Behind the 6 mm thick bottom bar of a tool trolley's shutter, this piece receives the screws of the finger pull and lets the shutter be locked. With the middle of the screw row as datum, four M3 x 12 screws arrive 35.5 and 106.5 mm either side, after passing 2.5 mm of pull and the bar. The lock's pin, 8 mm in diameter, crosses 40 mm below the datum at right angles to the bar; on the way down there is a sill 14 mm below, with a slot 30 mm long and 6 mm wide, centred 1.7 mm behind the bar's rear face. The shutter's first hinge is 10 mm above the datum and must stay free. Someone trying the locked shutter lifts with about 35 N. Yearly need: 3,000.

Threads and a locking eye are wanted in one thin piece, so I cut it by laser from mild steel, tap it and paint it black. The four screw holes are cut at 2.5 mm, the thread's 3 mm less its pitch of 0.5 mm. At 3 mm the tap would have no metal to cut, and the screws would find no thread.

The threads set the thickness. At 3.42 mm an M3 thread gets nearly seven turns, and the stack of 2.5 + 6 + 3.42 = 11.9 mm uses the whole 12 mm screw with almost nothing left over. It also leaves 1.3 mm each side in the slot.

The strip is 240 x 20 mm, ending level with the hinge axis. From its middle a tongue 22 mm wide goes down through the slot, with 4 mm to spare at each side.

Its eye is 12 mm, 2 mm clear all round the pin, so the lock still closes when the shutter sits slightly off. The 5 mm of steel either side sees about 1 MPa at 35 N.

CAD program (FreeCAD, mm):

```python
"""Backing strip. Its tongue passes through the sill and takes the lock's pin."""

import FreeCAD as App
import Part
from FreeCAD import Vector

BAR = 3.42
SILL_Z = 168
BUFFER_H = 3
SHUT_Z = SILL_Z + BUFFER_H
PULL_L, BACKING_H, PULL_Z = 240, 20, 11
PULL_SCREWS_X = [71 * (i - 1.5) for i in range(4)]
LOCK_Z = 142
TONGUE_W = 22
TONGUE_EYE = 12
M3_TAP = 2.5  # cut for tapping: 3 less the pitch of 0.5

drop = SHUT_Z + PULL_Z - LOCK_Z

bar = Part.makeBox(PULL_L, BACKING_H, BAR, Vector(-PULL_L / 2, -BACKING_H / 2, 0))
tongue = Part.makeBox(TONGUE_W, drop, BAR, Vector(-TONGUE_W / 2, -drop, 0))
plate = bar.fuse(tongue).removeSplitter()
corners = [
    e
    for e in plate.Edges
    if e.BoundBox.ZLength > BAR / 2 and e.CenterOfMass.y > -drop + 1
]
plate = plate.makeFillet(2, corners)
tongue_end = Part.makeCylinder(TONGUE_W / 2, BAR, Vector(0, -drop, 0))

holes = [Part.makeCylinder(TONGUE_EYE / 2, BAR + 2, Vector(0, -drop, -1))]
holes += [Part.makeCylinder(M3_TAP / 2, BAR + 2, Vector(x, 0, -1)) for x in PULL_SCREWS_X]

result = plate.fuse(tongue_end).removeSplitter().cut(holes)
Part.show(result)
```
